- Job: tie the two side beams of a spraying drone's frame together behind its battery.
- Datum: mid-length and mid-height; left and right as seen from behind the drone; sizes in mm.
- Side beams: 70 high, inner faces 340 apart. Two M5 screws enter each end, 23 above and below the middle, and reach 14 in.
- Below: a deck on M4 screws at ±30 and ±95. Above: a cover on M4 screws at ±100.
- Front face: two battery rails centred at ±70. Each has two M4 screws, one 14 to the left and 12 up, one 14 to the right and 12 down, and 4 mm pegs 28 above and below the middle. A latch plate needs two more M4 screws at ±22, 2 below the middle.
- Cables pass fore and aft through 32 mm grommets at ±146.
- Load: the rear arms bend the beam upward at both ends with up to 157 N·m.
- Surroundings: pesticide and fertiliser drift.
- Quantity: 1,000 a year.

The screws into the ends decide the process. An extrusion can carry two screw ports along its whole length, so the ends need only tapping: M5, 18 deep, in 4.2 mm cores. A plain box tube would need welded or riveted end plates.

I take 6061-T6, anodised against the spray. The section is 20 × 70 mm to match the side beams' height. Its side walls are 2 mm, while top and bottom are 4 mm, because they carry the bending and also the M4 threads of deck and cover. With 157 N·m the stress is about 18 MPa at the tapped holes.

The 32 mm cable holes sit at mid-height, where bending hardly loads the walls. Rivet nuts hold the rails and latch plate, since a 2 mm wall is too thin for M4 threads. Those holes and the peg holes go through the front wall only.

CAD program (CadQuery, mm):

```python
"""Rear cross beam. X runs to the drone's right, Y forward, Z up."""

import cadquery as cq

BOTH = (-1, 1)
PITCH = {3: 0.5, 4: 0.7, 5: 0.8, 6: 1, 8: 1.25}
BEAM_W, BEAM_H, BEAM_WALL, BEAM_FLANGE = 20, 70, 2, 4
HALF_WIDTH = 190
INNER_Y, BEAM_TOP = HALF_WIDTH - BEAM_W, BEAM_H / 2
BOLT_Z = 23
PORT_D = 9
PORT_DEPTH = 18
RIVET_NUT_D = 6
WINDOW_D = 32
WAY_Y, WAY_Z = 146, 0  # cable ways through the cross beams
DECK_SCREWS = [30, 95]
LID_SCREWS = [100]
RAIL_Y = 70
RAIL_BOLTS = [(-14, 12), (14, -12)]
RAIL_PEG_Z = 28
RAIL_PEG_D = 4
STRIKE_Z, STRIKE = 16, [(18, s * 22) for s in BOTH]


def port_web(z, side):
    """The edge of a void along the web that carries a screw port."""
    wall, boss = BEAM_W / 2 - BEAM_WALL, PORT_D / 2
    half = [(wall, z + side), (boss, z + side), (boss, z + side * boss)]
    return half + [(-x, y) for x, y in reversed(half)]


def drill(plane, origin, points, d, depth):
    """Round holes from a plane along its normal."""
    return cq.Workplane(plane, origin=origin).pushPoints(points).circle(d / 2).extrude(depth)


def from_port(edge):
    """Height of an edge above or below the nearest screw port."""
    return abs(abs(edge.Center().z) - BOLT_Z)


CROSS_VOIDS = [port_web(BOLT_Z, -1) + port_web(-BOLT_Z, 1)[::-1]] + [
    port_web(s * BOLT_Z, s) + [(a * (BEAM_W / 2 - BEAM_WALL), s * (BEAM_TOP - BEAM_FLANGE)) for a in BOTH] for s in BOTH]
PORT_CORE = 5 - PITCH[5]

profile = cq.Workplane("YZ", origin=(-INNER_Y, 0, 0)).rect(BEAM_W, BEAM_H)
for void in CROSS_VOIDS:
    profile = profile.polyline(void).close()
beam = profile.extrude(2 * INNER_Y)

# web corners, port bosses, then the flanges inside and out
beam = beam.edges("|X").filter(lambda e: from_port(e) < 1.2).fillet(0.5)
beam = beam.edges("|X").filter(lambda e: 4.4 < from_port(e) < 4.6).fillet(2.5)
beam = beam.edges("|X").filter(lambda e: abs(e.Center().z) > BEAM_TOP - BEAM_FLANGE - 0.1).fillet(1)

# screw ports
ports = [(0, s * BOLT_Z) for s in BOTH]
beam = (
    beam.cut(drill("YZ", (-INNER_Y, 0, 0), ports, PORT_CORE, 2 * INNER_Y))
    .cut(drill("YZ", (-INNER_Y, 0, 0), ports, 5, PORT_DEPTH))
    .cut(drill("YZ", (INNER_Y, 0, 0), ports, 5, -PORT_DEPTH))
)

# lid screws in the top flange, deck screws in the bottom one
lid = [(a * x, 0) for a in BOTH for x in LID_SCREWS]
deck = [(a * x, 0) for a in BOTH for x in DECK_SCREWS]
beam = (
    beam.cut(drill("XY", (0, 0, BEAM_TOP), lid, 4, -BEAM_FLANGE))
    .cut(drill("XY", (0, 0, -BEAM_TOP), deck, 4, BEAM_FLANGE))
)

# cable ways through both webs; rivet nuts and rail pegs in the front web
front = (0, BEAM_W / 2, 0)
ways = [(a * WAY_Y, WAY_Z) for a in BOTH]
rivet_nuts = [(a * RAIL_Y + x, z) for a in BOTH for x, z in RAIL_BOLTS] + [(x, STRIKE_Z - h) for h, x in STRIKE]
pegs = [(a * RAIL_Y, s * RAIL_PEG_Z) for a in BOTH for s in BOTH]
result = (
    beam.cut(drill("XZ", front, ways, WINDOW_D, BEAM_W))
    .cut(drill("XZ", front, rivet_nuts, RIVET_NUT_D, BEAM_WALL))
    .cut(drill("XZ", front, pegs, RAIL_PEG_D, BEAM_WALL))
)
```
